This end bell closes the back of a servo motor and carries rear bearing, resolver and terminal box. Stations are in mm behind its joint with the housing; heights are from the shaft axis; angles rise from level on the side of the 13 mm wire holes.

- Housing at 0 and cover at 70: spigots 179 across, 6.5 long, each with a 5 mm dowel. On a 200 circle: four M8 housing threads, every 90° from 56.5°, dowels at 33.5° (housing) and -56.5° (cover). Four M6 cover screws: 215 circle, every 90° from 45°.
- Outside: follows the housing, 186 square, its corners hollowed from 63 outward over the first 48 for the motor's mounting bolts, and full behind that for the cover screws. On the side away from the 13 mm wire holes: an M5 screw at 32, height 0, and an M4 at 59, height 66.
- Bearing: 90 x 23 from 10, free to slide but not to creep round, with a spring 3.5 high behind it. Load 0.5 kN.
- Resolver: 53 across, front face at 52, three M3 clamps on a 60 circle, true to the bearing.
- Box: flat at height 95, M6 screws at 15 and 55, 44 each side. Bushed wire holes: 28 at 23 on the centre line, 13 at 29 and at 55, 27 and 25 to one side.
- Power and resolver wires kept apart.
- Up to 110 °C. 400 a year.

A web 9 mm thick splits the casting into two rooms. The front one takes the winding's leads, the rear one the resolver's wires, and each has its own holes up to the box. A356 in sand suits this hollow shape at 400 a year.

The bearing seat is turned first. The casting is then centred on it to turn the resolver seat from the other side, so the resolver runs true to the shaft. The bearing seat is 90.015 mm, a sliding fit. Hot aluminium would let the ring turn, so a groove in the seat, 94.1 mm across and 3.15 mm wide, takes an O-ring that grips it. The hub round the seat is 116 mm across, which leaves 13 mm of wall.

Both recesses are 7 mm deep, so the joints close on their faces. The box's pad is milled flat, 70 mm long and 114 to 116 mm wide. Each wire hole has a shallow pocket for its bush's collar. The corners are hollowed over the first 48 mm, and one side has two small tapped holes.

The model, in CadQuery:

```python
"""Rear end bell.

z runs back from its joint with the housing, y up, and x toward the side with the 13 mm wire holes.
Stations in the constants count from the motor's mounting face, 445 ahead of that joint.
"""

import math
import cadquery as cq

DRAFT = 1  # degrees, on the castings
LEAN = math.tan(math.radians(DRAFT))
STOCK = 2.5  # left on cast faces that are machined
CAST_R = 3  # inside corners of castings
LEAD_IN = 0.8
MOUNT_PCD = 215
TIE_PCD, TIE_ANGLE = 200, 56.5  # the screws that hold the end bells
DOWEL_DEPTH = 8
DOWEL_PILOT, DOWEL_TIGHT, DOWEL_FREE = 4.8, 4.99, 5.2  # the spigots centre, the dowels only clock
BODY, HOUSING_END = 186, 445
RELIEF_R = 13  # the hollow corners, round the mounting bolts
RELIEF_AT = 63
SPIGOT_D = 179
RECESS_L = 7
M6_HOLE = (13.5, 16.5)
REAR_BEARING, REAR_BEARING_AT = (40, 90, 23), 455  # 6308
REAR_BEARING_END = REAR_BEARING_AT + REAR_BEARING[2]
SEAT_SLIDE = 0.015
CREEP_GROOVE = 3.15
CREEP_DEPTH = 2.05
CREEP_AT = REAR_BEARING_AT + REAR_BEARING[2] / 2
WAVE_BORE = 79
WAVE_H = 3.5
BELL_L = 70
RELIEF_L = 48
CORNER_R = 8
BELL = BODY + 2 * RELIEF_L * LEAN  # at its parting
BELL_BORE, WEB_T, REAR_HUB_D, RESOLVER_BOSS_D, SHAFT_WAY = 169, 9, 116, 80, 36
PAD_W, PAD_Y = 116, 95  # the box's seat
REAR_SINK_D = 15
REAR_SINK = 9
SIDE_SCREWS, SIDE_HOLE = [(477, 0, 5), (504, 66, 4)], (7.5, 10)  # station, height, thread
RESOLVER_AT = 497
RESOLVER_D = 53
RESOLVER_RIM = 8
CLAMP_PCD = 60
CLAMP_STEP = 1
CLAMP_HOLE = (7.5, 9.5)
RESOLVER_FACE = RESOLVER_AT + RESOLVER_RIM - CLAMP_STEP
BOX_AT = 441
FOOT_SCREWS = [(x - BOX_AT, y) for x in (460, 500) for y in (-44, 44)]
LEAD_WAY, SIGNAL_WAY = (468 - BOX_AT, 0, 28), (500 - BOX_AT, 25, 13)  # x, y, diameter: for the phases; for the resolver
THERMOSTAT_WAY = (474 - BOX_AT, 27, SIGNAL_WAY[2])
SIGNAL_WAYS = [SIGNAL_WAY, THERMOSTAT_WAY]
BUSH_RIM = 2
BUSH_RIM_T = 2
COLLAR_SEAT = BUSH_RIM_T + 0.2
WAY_PLAY, WAY_DEPTH = 0.5, 20  # round a bush's collar, on the diameter; of the wire holes
TAP_DRILL = {3: 2.5, 4: 3.3, 5: 4.2, 6: 5, 8: 6.8, 10: 8.5, 12: 10.5}
CLEAR = {3: 3.4, 4: 4.5, 5: 5.5, 6: 6.6, 8: 9, 10: 11}


def polar(r, angle):
    return r * math.cos(math.radians(angle)), r * math.sin(math.radians(angle))


def circle_of(pcd, count, start):
    return [polar(pcd / 2, start + k * 360 / count) for k in range(count)]


MOUNT_HOLES = circle_of(MOUNT_PCD, 4, 45)
TIE_HOLES = circle_of(TIE_PCD, 4, TIE_ANGLE)
DOWEL_AT, COVER_DOWEL_AT = polar(TIE_PCD / 2, 90 - TIE_ANGLE), polar(TIE_PCD / 2, -TIE_ANGLE)
CLAMP_HOLES = circle_of(CLAMP_PCD, 3, 30)


def revolved(corners):
    """A solid of revolution about z, from corners given as radius and z."""
    return cq.Workplane("XZ").polyline(corners).close().revolve(360, (0, 0, 0), (0, 1, 0))


def tapped(d, thread, drill):
    """A blind tapped hole, from z = 0 down."""
    r = TAP_DRILL[d] / 2
    return revolved([(0, 3), (d / 2, 3), (d / 2, -thread), (r, -thread), (r, -drill), (0, -drill - 0.36 * r)]).val()


def drilled(d, depth):
    """A blind drilled hole, from z = 0 down."""
    return revolved([(0, 1), (d / 2, 1), (d / 2, -depth), (0, -depth - 0.18 * d)]).val()


def dowel_hole(d):
    """Reamed to d, with the drill's hole beyond, from z = 0 down."""
    r, reamed, depth = DOWEL_PILOT / 2, DOWEL_DEPTH + 1, DOWEL_DEPTH + 2
    return revolved([(0, 1), (d / 2, 1), (d / 2, -reamed), (r, -reamed), (r, -depth), (0, -depth - 0.18 * DOWEL_PILOT)]).val()


def recess(face, way):
    """From a joint face into the recess that takes a spigot."""
    r = SPIGOT_D / 2
    return [(r + LEAD_IN / 2, face), (r, face + way * 1.5 * LEAD_IN), (r, face + way * RECESS_L)]


BEYOND = 140  # a radius outside every corner
HUB_FACE, BOSS_FACE = REAR_BEARING_AT - HOUSING_END, RESOLVER_FACE - HOUSING_END
SPRING_FLOOR = REAR_BEARING_END + WAVE_H - HOUSING_END
REAR_SEAT_R = (REAR_BEARING[1] + SEAT_SLIDE) / 2
REAR_SEAT = [(REAR_SEAT_R + LEAD_IN, HUB_FACE), (REAR_SEAT_R, HUB_FACE + LEAD_IN), (REAR_SEAT_R, SPRING_FLOOR), (WAVE_BORE / 2 - 3, SPRING_FLOOR),
             (WAVE_BORE / 2 - 3, SPRING_FLOOR + 4), (SHAFT_WAY / 2, SPRING_FLOOR + 4)]
RESOLVER_SEAT = [(RESOLVER_D / 2 + 0.4, BOSS_FACE), (RESOLVER_D / 2, BOSS_FACE - 0.4), (RESOLVER_D / 2, RESOLVER_AT - HOUSING_END), (SHAFT_WAY / 2, RESOLVER_AT - HOUSING_END)]


def rear_bell_casting():
    web, bore, seat = RELIEF_L - WEB_T, BELL_BORE / 2, REAR_BEARING[1] / 2 - STOCK
    front, back = -STOCK, BELL_L + STOCK

    def parting():
        return cq.Workplane("XY", origin=(0, 0, RELIEF_L))

    widest = cq.Sketch().rect(BELL, BELL).vertices().fillet(CORNER_R)
    casting = parting().placeSketch(widest).extrude(back - RELIEF_L, taper=DRAFT)
    casting = casting.union(parting().placeSketch(widest).extrude(front - RELIEF_L, taper=DRAFT))

    # the reliefs, drawn at their wide end, ahead of the front face
    relief_l = RELIEF_L + 1 - front
    relief_w = BODY - 2 * RELIEF_AT + 2 * relief_l * LEAN
    relief_r = RELIEF_R - (BELL - BODY) / 2 + relief_l * LEAN
    corners = cq.Sketch().rarray(BELL, BELL, 2, 2).rect(relief_w, relief_w).reset().vertices().fillet(relief_r)
    reliefs = (
        cq.Workplane("XY", origin=(0, 0, front - 1))
        .placeSketch(corners)
        .extrude(relief_l, taper=DRAFT)
        .faces(">Z")
        .edges()
        .fillet(CAST_R)
    )
    casting = casting.cut(reliefs)

    flank = [(PAD_W / 2 + 4, PAD_Y - 4), (PAD_W / 2 - STOCK, PAD_Y + STOCK)]
    pad = cq.Sketch().polygon(flank + [(-x, y) for x, y in flank[::-1]] + flank[:1])
    casting = casting.union(parting().placeSketch(pad).extrude(front - RELIEF_L, taper=DRAFT))
    casting = casting.union(parting().placeSketch(pad).extrude(back - RELIEF_L, taper=DRAFT))

    hub, boss = HUB_FACE - STOCK, BOSS_FACE + STOCK
    hollow = [(0, front), (bore + 0.8, front), (bore - 0.3, web), (REAR_HUB_D / 2 + 1, web), (REAR_HUB_D / 2, hub), (seat, hub), (seat - 0.8, SPRING_FLOOR - STOCK),
              (SHAFT_WAY / 2 - 2, SPRING_FLOOR - STOCK), (SHAFT_WAY / 2 - 2.5, RELIEF_L), (SHAFT_WAY / 2 - 2, boss), (RESOLVER_BOSS_D / 2, boss), (RESOLVER_BOSS_D / 2 + 0.5, RELIEF_L),
              (bore - 0.3, RELIEF_L), (bore + 0.5, back), (0, back)]
    inside_corners = cq.selectors.BoxSelector((SHAFT_WAY / 2, SPRING_FLOOR - STOCK - 1, -1), (bore + 1, RELIEF_L + 1, 1))
    section = cq.Sketch().polygon(hollow + hollow[:1]).vertices(inside_corners).fillet(CAST_R)
    casting = casting.cut(cq.Workplane("XZ").placeSketch(section).revolve(360, (0, 0, 0), (0, 1, 0)))

    rib = [(-bore - 2, -18), (6 - bore, -5), (6 - bore, 5), (-bore - 2, 18)]
    rib_section = cq.Sketch().polygon(rib + rib[:1]).vertices(">X").fillet(4)
    return casting.union(
        cq.Workplane("XY", origin=(0, 0, web + 1)).placeSketch(rib_section).extrude(-18, taper=2 * DRAFT)
    )  # keeps the large side screw's hole blind


clear = BELL_BORE / 2 - 5
turned = [*REAR_SEAT[::-1], (clear, HUB_FACE), (clear, RECESS_L), *recess(0, 1)[::-1], (BEYOND, 0), (BEYOND, BELL_L), *recess(BELL_L, -1), (clear, BELL_L - RECESS_L), (clear, BOSS_FACE), *RESOLVER_SEAT]
bell = (
    rear_bell_casting()
    .intersect(revolved(turned))
    .cut(cq.Workplane("XY", origin=(0, 0, CREEP_AT - HOUSING_END)).cylinder(CREEP_GROOVE, REAR_BEARING[1] / 2 + CREEP_DEPTH))
    .cut(cq.Workplane("XY", origin=(0, PAD_Y, 0)).box(BELL, 10, BELL_L, centered=(True, False, False)))
)

m6_hole = tapped(6, *M6_HOLE)
clamp_hole = tapped(3, *CLAMP_HOLE)
free_hole = drilled(DOWEL_FREE, DOWEL_DEPTH + 2)
tight_hole = dowel_hole(DOWEL_TIGHT)

back_face = cq.Workplane("XY", origin=(0, 0, BELL_L))
boss_face = cq.Workplane("XY", origin=(0, 0, BOSS_FACE))
front_dowel = cq.Workplane(cq.Plane((*DOWEL_AT, 0), (1, 0, 0), (0, 0, -1)))
# under the box, on the end bell: x back from the box's middle, which is at BOX_AT, and y to the side
on_pad = cq.Workplane(cq.Plane((0, PAD_Y, BOX_AT - HOUSING_END), (0, 0, 1), (0, 1, 0)))

bell = bell.copyWorkplane(back_face).pushPoints(TIE_HOLES).cboreHole(CLEAR[8], REAR_SINK_D, REAR_SINK, BELL_L)
bell = bell.copyWorkplane(back_face).pushPoints(MOUNT_HOLES).cutEach(lambda loc: m6_hole.moved(loc), True)  # for the cover
bell = bell.copyWorkplane(front_dowel).cutEach(lambda loc: free_hole.moved(loc), True)
bell = bell.copyWorkplane(back_face).pushPoints([COVER_DOWEL_AT]).cutEach(lambda loc: tight_hole.moved(loc), True)
bell = bell.copyWorkplane(boss_face).pushPoints(CLAMP_HOLES).cutEach(lambda loc: clamp_hole.moved(loc), True)
bell = bell.copyWorkplane(on_pad).pushPoints(FOOT_SCREWS).cutEach(lambda loc: m6_hole.moved(loc), True)
for x, y, d in (LEAD_WAY, *SIGNAL_WAYS):
    bell = bell.copyWorkplane(on_pad).pushPoints([(x, y)]).cboreHole(d, d + WAY_PLAY + 2 * BUSH_RIM, COLLAR_SEAT, WAY_DEPTH)
for station, y, d in SIDE_SCREWS:
    side = cq.Workplane(cq.Plane((-BODY / 2, y, station - HOUSING_END), (0, 1, 0), (-1, 0, 0)))
    side_hole = tapped(d, *SIDE_HOLE)
    bell = bell.copyWorkplane(side).circle(d + 0.25).cutBlind(2)
    bell = bell.copyWorkplane(side).cutEach(lambda loc: side_hole.moved(loc), True)

result = bell
```
